- Front half of a toy robot's left arm, which swings 13° each way, 100 times a minute. 100,000 a year.
- Datum: shoulder axis, lying in the arm's seam; x from the robot's middle.
- Body bearings: bore 8.15 in a wall at x 29.6 to 31.4; bore 10.15 in a wall at x 37.8 to 39.6. These walls also take thrust.
- A sprung clip drives the arm by flats 4.4 apart at x 27.1 to 29.1.
- A window in the outer wall must stop a forced arm 16° from rest. The arm rests 2° back from straight down; the window's ends stand 28° ahead of straight down and 32° behind it.
- The shoulder opening, 22.6 across, faces a spherical seat of radius 20, centred at x 31.5 and tilted 26.6° down.
- Elbow at x 55.8, 20.5 below the axis; the forearm leans out 4.5°.
- Rear half: sockets 5.1 across, 1.2 deep, 9 and 33 down the forearm. A 2.3 × 8 tapping screw comes through each and reaches 5.4 past the seam.
- Claw: a tab 23.2 × 9 × 1.9, held in the wrist, on a neck 19 × 13 that passes through the wrist's end.
- Load: 70 N down at the claw, x 61.

The pull at the claw decides the shoulder. 70 N acts 22 mm outside the outer bearing, so the stub carries 1,560 N mm. At 10 mm outside and 6 inside, both halves together see 18 MPa, which ABS bears.

The half is injection moulded and opens at the seam, so journals, dome and forearm come out in one piece. The stub steps from 10 to 8 mm inward. A 12.2 collar fills the space between the two walls with about 0.3 at each end and takes thrust both ways.

The dome has a radius of 19.6, 0.4 inside its seat, and closes the opening over nearly all of the swing; a sliver shows at its forward or rear end. A lug behind it, 14° to each side, meets the ends of the outer wall's window.

The upper arm's wall is 2.4 and the forearm's about 2.8. A slot between the wrist's end and two ribs traps the claw's tab when the halves close. Bosses with spigots centre the rear half.

CAD program (CadQuery, mm):

```python
"""Left arm front."""

import math
import cadquery as cq

WALL, ARMOUR_WALL, DRAFT, CORE_DRAFT = 1.8, 2.4, 1, 0.6
LEAD_IN = 0.5
PILOT_D, BOSS_D, SPIGOT = 1.8, 5, 1.2  # a screw joint between two shells
BULKHEAD_X = 31.4
OUTER_WALL = (37.8, 39.6)
BALL_X = 31.5
BALL_R = 19.6
BALL_TILT = 26.6
UPPER_ARM = [(42.8, -13.6, 49.5, 0.4, 8.4, 2), (45.6, -15.6, 54, -3.2, 7.9, 2), (47.6, -17.8, 59.2, -9.8, 7.5, 2), (48.2, -20.5, 62.3, -16.5, 7.3, 2), (48.4, -24, 62.8, -23, 7.2, 2)]
ELBOW, FOREARM_LEAN = (55.8, -20.5), 4.5
FOREARM_TOP = [(0, 9.2, 8.8), (1.4, 11.4, 10.6), (3.6, 13.2, 12), (8, 13.9, 12.6)]
FOREARM = [(5, 13.9, 12.7), (6.4, 14.8, 13.5), (14, 16, 14.4), (26, 16.7, 15), (36, 16.1, 14.5), (40.5, 15, 13.6)]
FOREARM_ROOM = [(2.4, 8.2, 7.6), (4.4, 10.3, 9.2), (7, 11.8, 10.5), (14, 13.2, 11.6), (26, 13.9, 12.2), (36, 13.3, 11.7), (38.7, 12.9, 11.4)]
SIDE_RIB = [(11, -2), (13.4, -2.6), (14.7, -5.6), (11, -5.6)]
CUFF = [(39.6, 15.6, 14.4), (40.8, 16.5, 15.2), (44.4, 16.2, 14.9), (45.6, 15.2, 14)]
ELBOW_DISC_AT, ELBOW_DISC_D, ELBOW_DISC_X = 22, 10.5, 18.6
ELBOW_DIMPLE = 0.25
ARM_SCREWS = [(0, -9), (0, -33)]
STUB_D, STUB_OUTER_D, COLLAR_D, COLLAR, DOME_BACK = 8, 10, 12.2, (31.75, 37.55), 40.1  # two journals, and between them a collar that takes the thrust both ways
GRIP_D, GRIP_FLATS = 6.4, 4.4  # for the rocker, the sprung clip that drives the arm
STOP_LUG, STOP_LUG_HALF = (10.8, 16.6), 14  # radii and half angle of the lug behind the dome
STUB_ROOT = [(DOME_BACK + 0.4, 0), (DOME_BACK + 0.4, 6), (46, 6), (47.6, 3.6), (47.6, 0)]  # x, radius: it swells in the dome to bear a pull at the hand
HAND_TAB, HAND_TAB_T = (11.6, 4.5), 1.9  # the tabs that key a hand in its wrist
RIBS_X = -3  # out from the middle of the forearm: the ribs on this left arm
ROCKER_X = 27.2
ROCKER_T = 1.8


def rise(length, degrees=DRAFT):
    return length * math.tan(math.radians(degrees))


def polar(length, degrees, start=(0, 0)):
    return start[0] + length * math.cos(math.radians(degrees)), start[1] + length * math.sin(math.radians(degrees))


def bearing(a, b):
    return math.degrees(math.atan2(b[1] - a[1], b[0] - a[0]))


def widened(points, by):
    """A polygon with each side moved outward."""
    way = math.copysign(1, sum(p[0] * q[1] - q[0] * p[1] for p, q in zip(points, [*points[1:], points[0]])))
    corners = []
    for before, corner, after in zip([points[-1], *points], points, [*points[1:], points[0]]):
        m, n = (cq.Vector(*polar(way, bearing(p, q) - 90)) for p, q in ((before, corner), (corner, after)))
        corners.append((cq.Vector(*corner) + (m + n) * (by / (1 + m.dot(n)))).toTuple()[:2])
    return corners


def prism(points, z0, z1, draft):
    """A polygon at z0, drawn to z1; it narrows by the draft."""
    return (
        cq.Workplane("XY", origin=(0, 0, z0))
        .polyline(points).close()
        .workplane(offset=z1 - z0)
        .polyline(widened(points, -rise(z1 - z0, draft))).close()
        .loft(ruled=True)
    )


def block(x0, x1, y0, y1, z0, z1, draft):
    return prism([(x0, y0), (x1, y0), (x1, y1), (x0, y1)], z0, z1, draft)


def upright(at, z):
    return cq.Plane(origin=(*at, z), xDir=(0.6, 0.8, 0), normal=(0, 0, 1))


def peg(at, d, z0, z1, draft):
    """A round pin of diameter d at z0, drawn to z1; it narrows by the draft."""
    high = z1 - z0
    return cq.Solid.makeCone(d / 2, d / 2 - rise(high, draft), high).moved(cq.Location(upright(at, z0)))


def half_round(y, d, x0, x1, draft=DRAFT):
    """Half of a round bar that lies along x on the parting, with drafted ends."""
    bar = cq.Workplane(cq.Plane(origin=(x0, y, 0), xDir=(0, 0, -1), normal=(1, 0, 0))).circle(d / 2).extrude(x1 - x0)
    return bar.intersect(block(x0 + 0.01, x1 - 0.01, y - d, y + d, 0, d, draft))


def eased(rows, count):
    """Rows at even steps, on curves that pass through the given ones and never overshoot them."""
    steps = [max(math.dist(a[:2], b[:2]), math.dist(a[2:4], b[2:4]), abs(a[4] - b[4])) for a, b in zip(rows, rows[1:])]
    rates = [[(v - u) / h for u, v in zip(a, b)] for a, b, h in zip(rows, rows[1:], steps)]
    slopes = [rates[0], *([2 * p * q / (p + q) if p * q > 0 else 0 for p, q in zip(a, b)] for a, b in zip(rates, rates[1:])), rates[-1]]
    starts, out = [sum(steps[:k]) for k in range(len(steps) + 1)], []
    for i in range(count):
        s = starts[-1] * i / (count - 1)
        k = max(j for j in range(len(steps)) if starts[j] <= s)
        t, h = (s - starts[k]) / steps[k], steps[k]
        out.append([(1 + 2 * t) * (1 - t) ** 2 * a + t * (1 - t) ** 2 * h * p + t * t * (3 - 2 * t) * b + t * t * (t - 1) * h * q for a, b, p, q in zip(rows[k], rows[k + 1], slopes[k], slopes[k + 1])])
    return out


def lining(rows, wall, closed):
    """The rows of the room inside a wall; closed says which ends have a wall too."""
    fine, out = [(complex(*r[:2]), complex(*r[2:4]), *r[4:]) for r in eased(rows, 241)], []
    for a, b, _, full in fine:
        along, middle = (b - a) / abs(b - a), (a + b) / 2
        seen = [((p - middle) / along, (q - middle) / along, depth) for p, q, depth, _ in fine]
        reach = lambda p: math.sqrt(wall**2 - p.imag**2)
        low = max(p.real + reach(p) for p, _, _ in seen if abs(p.imag) < wall)
        high = min(q.real - reach(q) for _, q, _ in seen if abs(q.imag) < wall)
        deep = min(depth - reach((p + q) / 2) for p, q, depth in seen if abs((p + q).imag) < 2 * wall)
        if high - low > 3 and deep > 1.5 and all(abs((p + q).imag) > 2 * wall - 0.1 for (p, q, _), shut in zip((seen[0], seen[-1]), closed) if shut):
            out.append((*(v for p in (middle + along * low, middle + along * high) for v in (p.real, p.imag)), deep, full))
    return [*out[:-3:6], out[-1]]


def hull(rows, wall=0, closed=(True, True), count=14):
    """Half of a smooth body, standing on z = 0. Each row is a rung across its outline (x, y, x, y), the depth over that
    rung and the fullness of the arch (2: an ellipse, 5: nearly square). With a wall: the room inside."""
    rows, wires = eased(lining(rows, wall, closed) if wall else rows, count), []
    ahead = cq.Vector(rows[1][0] + rows[1][2] - rows[0][0] - rows[0][2], rows[1][1] + rows[1][3] - rows[0][1] - rows[0][3])
    turn = math.copysign(1, cq.Vector(rows[0][2] - rows[0][0], rows[0][3] - rows[0][1]).cross(ahead).z)
    for i, (ax, ay, bx, by, depth, full) in enumerate(rows):
        a, b = cq.Vector(ax, ay), cq.Vector(bx, by)
        along, pull = (b - a).normalized(), 8 * 2 ** (-1 / full) - 4
        up = cq.Vector(0, 0, depth) + cq.Vector(0, 0, turn).cross(along) * (rise(depth) * (1 - 2 * i / (count - 1)))  # both ends lean in
        lean = along * rise(depth, 2 * DRAFT)
        arch = cq.Edge.makeSpline(
            [a, (a + b) * 0.5 + up, b],
            tangents=[(up + lean) * pull, (b - a) * (pull / 2), (lean - up) * pull],
            parameters=[0.0, 1.0, 2.0],
            scale=False,
        )
        wires.append(cq.Wire.assembleEdges([arch, cq.Edge.makeLine(b, a)]))
    return cq.Workplane(obj=cq.Solid.makeLoft(wires))


def turned_half(profile):
    """A face in the parting, turned about x until it is back in the parting."""
    return profile.revolve(180, (0, 0, 0), (1, 0, 0))


def along_x(points, half):
    """A polygon in (z, y), drawn along x to both sides."""
    return cq.Workplane("YZ", origin=(-half, 0, 0)).polyline([(y, z) for z, y in points]).close().extrude(2 * half)


def boss(at, d=BOSS_D, start=0):
    return peg(at, d, start, 40, -0.8)


def spigot(at, long=SPIGOT, d=BOSS_D - 0.02):
    return cq.Workplane(upright(at, 0)).circle(d / 2).extrude(-long).faces("<Z").edges().chamfer(LEAD_IN)


def pilot(at, end, start=-SPIGOT):
    return peg(at, PILOT_D + 0.04, start, end, CORE_DRAFT)


def pair(shape):
    return shape.mirror("YZ", union=True)


FOREARM_PLACE = cq.Location((*ELBOW, 0), (0, 0, 1), FOREARM_LEAN)
BALL_PLACE = cq.Plane(origin=(BALL_X, 0, 0), xDir=(*polar(1, -BALL_TILT), 0), normal=(0, 0, 1))


def ball_profile(radius, start, rim, *behind):
    """The section of a dome from where its rim stands on the axis to its crown, and what lies behind the rim."""
    angle = math.degrees(math.acos(rim / radius))
    return (
        cq.Workplane(BALL_PLACE)
        .moveTo(radius, 0)
        .threePointArc(polar(radius, angle / 2), polar(radius, angle))
        .polyline([*behind, (start, 0)], includeCurrent=True)
        .close()
    )


def forearm_rows(rows):
    return [(-half, -down, half, -down, depth, 2.3) for down, half, depth in rows]


def arm_root():
    """The dome with its stop lug, and the stub behind it."""
    (a, b), (near, far), r = COLLAR, STOP_LUG, COLLAR_D / 2
    grip, shoulder = ROCKER_X - 0.1, ROCKER_X + ROCKER_T + 0.1
    collar_profile = [(a - 2, 0), (a - 2, r - 2 - LEAD_IN), (a + LEAD_IN, r), (b - LEAD_IN, r), (b + 2, r - 2 - LEAD_IN), (b + 2, 0)]
    collar = half_round(0, COLLAR_D + 1, a, b).intersect(turned_half(cq.Workplane().polyline(collar_profile).close()))
    dome = turned_half(ball_profile(BALL_R, 6, 15, (13.7, 12.4), (8, 6.4))).intersect(block(DOME_BACK, 60, -30, 30, 0, 30, CORE_DRAFT))
    lug = along_x([(0, 0.4 - near), polar(near, STOP_LUG_HALF - 90), polar(far, STOP_LUG_HALF - 90), (0, -far)], 45).intersect(
        block(OUTER_WALL[0], DOME_BACK + 0.4, -20, 0, 0, 9, DRAFT)
    )
    flats = cq.Workplane().box(a, GRIP_FLATS, GRIP_D, centered=(False, True, False))
    return (
        dome.union(lug)
        .union(turned_half(cq.Workplane().polyline(STUB_ROOT).close()))
        .union(half_round(0, STUB_OUTER_D, b - 1, DOME_BACK + 1))
        .union(collar)
        .union(half_round(0, STUB_D, shoulder, a + 1))
        .union(half_round(0, GRIP_D, grip, shoulder + 1).intersect(flats))
    )


def arm_skin():
    forearm = (
        hull(forearm_rows(FOREARM_TOP), count=10)
        .union(hull(forearm_rows(FOREARM), count=18))
        .union(pair(prism(SIDE_RIB, 0, 2.6, 4)))
        .union(hull(forearm_rows(CUFF), count=12))
        .union(half_round(-ELBOW_DISC_AT, ELBOW_DISC_D, -ELBOW_DISC_X, ELBOW_DISC_X))
        .cut(pair(half_round(-ELBOW_DISC_AT, ELBOW_DISC_D - 4.4, ELBOW_DISC_X - ELBOW_DIMPLE, ELBOW_DISC_X + 1)))
    )
    rib = (
        cq.Workplane("XY", origin=(0, 0, 9))
        .polyline([(-0.8, -1.5), (0.8, -1.5), (0.8, -5.8), (-0.8, -5.8)]).close()
        .workplane(offset=13.7 - 9)
        .polyline([(-0.7, -3.6), (0.7, -3.6), (0.7, -5.7), (-0.7, -5.7)]).close()
        .loft(ruled=True)
    )
    for k in (-1, 0, 1):  # three ribs
        forearm = forearm.union(rib.translate((RIBS_X + k * 2.7, 0, 0)))
    for at in ARM_SCREWS:
        forearm = forearm.union(spigot(at))
    return hull(UPPER_ARM, count=10).union(forearm.val().moved(FOREARM_PLACE)).union(arm_root())


def arm_room():
    floor = WALL - CUFF[-1][0]
    (tab, tab_deep), above = HAND_TAB, floor + HAND_TAB_T + 0.15
    forearm = (
        hull(forearm_rows(FOREARM_ROOM), count=18)
        .union(hull(forearm_rows([(35, 14.2, 13.1), *CUFF[2:]]), WALL, (False, True), 6))
        .union(half_round(-ELBOW_DISC_AT, ELBOW_DISC_D - 3.2, WALL - ELBOW_DISC_X, ELBOW_DISC_X - WALL))
        .union(block(-tab - 0.15, tab + 0.15, floor - 0.03, above + 1, 0, tab_deep + 0.1, CORE_DRAFT))
        .cut(pair(block(tab - 1.6, 18, above, above + 1.3, 0, 16, -CORE_DRAFT)))  # ribs over the hand's tabs
        .union(block(-9.65, 9.65, floor - 3, floor + 1, 0, 6.65, CORE_DRAFT))
    )
    for at in ARM_SCREWS:
        forearm = forearm.cut(boss(at)).union(pilot(at, 11.8))
    dome = turned_half(ball_profile(BALL_R - ARMOUR_WALL, 8.4, 14.4, (10, 5.2))).intersect(
        block(DOME_BACK + ARMOUR_WALL, 60, -30, 30, 0, 30, CORE_DRAFT)
    )
    return (
        hull(UPPER_ARM, ARMOUR_WALL, (False, False), 10)
        .union(forearm.val().moved(FOREARM_PLACE))
        .union(dome)
        .union(half_round(0, STUB_D - 3.6, BULKHEAD_X - 0.6, 36))
        .union(half_round(0, STUB_OUTER_D - 4, COLLAR[0] + 2, 46))
    )


result = arm_skin().cut(arm_room())
```
